- Two pallet places each have a signal lamp and a call button on the flat top of a control cabinet. This piece marks the four as one group that can be seen from a distance.
- Datum: the middle of the top's front fold.
- Buttons: 59 mm behind the fold, 100 mm left and right, with 29 mm collars.
- Lamps: 159 mm behind the fold, 100 mm left and right, 32 mm across.
- All four are standard 22.5 mm panel devices with a ring nut under the 2 mm steel top.
- The top is 416 mm wide and about 385 mm deep.
- People reach across it; there is carton dust.
- Wanted: 200 a year.

To be seen from a distance, the group needs one block of colour rather than four rings. I make a single sheet, 298 x 172 mm, in blue-painted 5052 aluminium. It reaches 49 mm past the devices' centres at the sides, 34 mm at the front and 38 mm at the rear, and starts 25 mm behind the fold.

The steel top gives the strength, so 1 mm is thick enough. That also leaves the ring nuts plenty of thread, with 3 mm to clamp in all. The nuts hold the sheet down at four points near its corners, so there are no screws or glue, and no extra heads to gather dust.

The outline and four 22.5 mm holes come from one laser cut. An 8 mm corner radius and a 0.3 mm chamfer round the upper rim keep sleeves and hands from catching.

The part in build123d (millimetres):

```python
"""Lamp plate. Its origin is the middle of its underside, 111 mm behind the top's front fold; y points to the rear.
LAMP_PLATE_Y, LAMP_Y and CALL_Y are counted from a line 608 mm behind the fold."""

from functools import cache
from build123d import *

EDGE_BREAK = 0.3  # on the cut edges of sheet and tube that a hand meets
LAMP_PLATE, LAMP_PLATE_Y, LAMP_X, LAMP_Y, CALL_Y, FACE_PLATE = (298, 172), -497, 100, -449, -549, 1
CONTROL_HOLE = 22.5  # IEC 60947-5-1
Z = Vector(0, 0, 1)
DOWN = (Align.CENTER, Align.CENTER, Align.MAX)
CUT = Mode.SUBTRACT
SIDES = (-1, 1)


def slab(width, height, radius, z0, z1, at=(0, 0), mode=Mode.ADD):
    with BuildSketch(Plane.XY.offset(z0)) as outline:
        with Locations(at):
            RectangleRounded(width, height, radius) if radius else Rectangle(width, height)
    extrude(outline.sketch, z1 - z0, dir=Z, mode=mode)


def holes(places, diameter, depth, above=0):
    """Holes down each place's z. A tapped hole has its thread's diameter."""
    with Locations(*[p * Pos(0, 0, above) for p in places]):
        Cylinder(diameter / 2, depth + above, align=DOWN, mode=CUT)


def break_face(plate, size):
    """Chamfers the upper rim of a thin plate that lies on another."""
    if size:
        chamfer(plate.edges().group_by(Axis.Z)[-1], size)


def top_controls(y, z=0):
    return [Pos(side * LAMP_X, y, z) for side in SIDES]


@cache
def make_lamp_plate(edge=EDGE_BREAK):
    with BuildPart() as plate:
        slab(*LAMP_PLATE, 8, 0, FACE_PLATE)
        break_face(plate, edge)
        holes(top_controls(LAMP_Y - LAMP_PLATE_Y, FACE_PLATE) + top_controls(CALL_Y - LAMP_PLATE_Y, FACE_PLATE), CONTROL_HOLE, FACE_PLATE)
    return plate.part


result = make_lamp_plate()
```
